The front caster of a 4.8 kg cleaning robot has a small nylon roller, which turns on this part.

Positions run along the roller's axis from the caster's middle.

- Caster body, acetal: a 2.45 mm bore through a wall from -14.4 to -12.7 mm. The part is pushed in from this side and must stay put.
- Far side: a 2.55 mm blind bore from 13.5 to 15.1 mm.
- Roller: 24 mm long, with a bore of 2.7 mm at its middle and 2.9 mm at its ends, so it bears near the middle. It turns freely.
- On the near side, nothing beyond -18 mm.
- Load: 15 N steady; 47 N for a moment, when the robot's whole weight rests on the caster.
- Wet floors, dust and hair.
- 200,000 a year.

The roller bears near its middle, so this is a beam about 28 mm long with a central load. At 2.5 mm diameter, 15 N gives 68 MPa and the momentary 47 N gives 214 MPa. Cold-worked C10C steel takes both. A nickel finish is there for the wet floors.

It is headed from wire: a plain pin, 32 mm long, from -17 to 15 mm. That fills the blind bore to within 0.1 mm and stays inside the near limit.

Only the near end is knurled, from 0.5 to 4.4 mm along the pin, which covers the full thickness of the gripping wall. The knurl goes in last, so the smooth length passes through the wall and roller first and cuts neither. Tapered ends, down to 2 mm, find the far bore.

The model, in CadQuery:

```python
"""Caster axle. z = 0 is its near end, at -17 mm from the caster's middle, and z runs toward the far side. The knurl is not modelled."""

import cadquery as cq

D, LONG = 2.5, 32  # pin: diameter, length

profile = [(0, 0), (0.4 * D, 0), (D / 2, 0.15 * D), (D / 2, LONG - 0.15 * D), (0.4 * D, LONG), (0, LONG)]

result = cq.Workplane("XZ").polyline(profile).close().revolve(360, (0, 0), (0, 1))
```
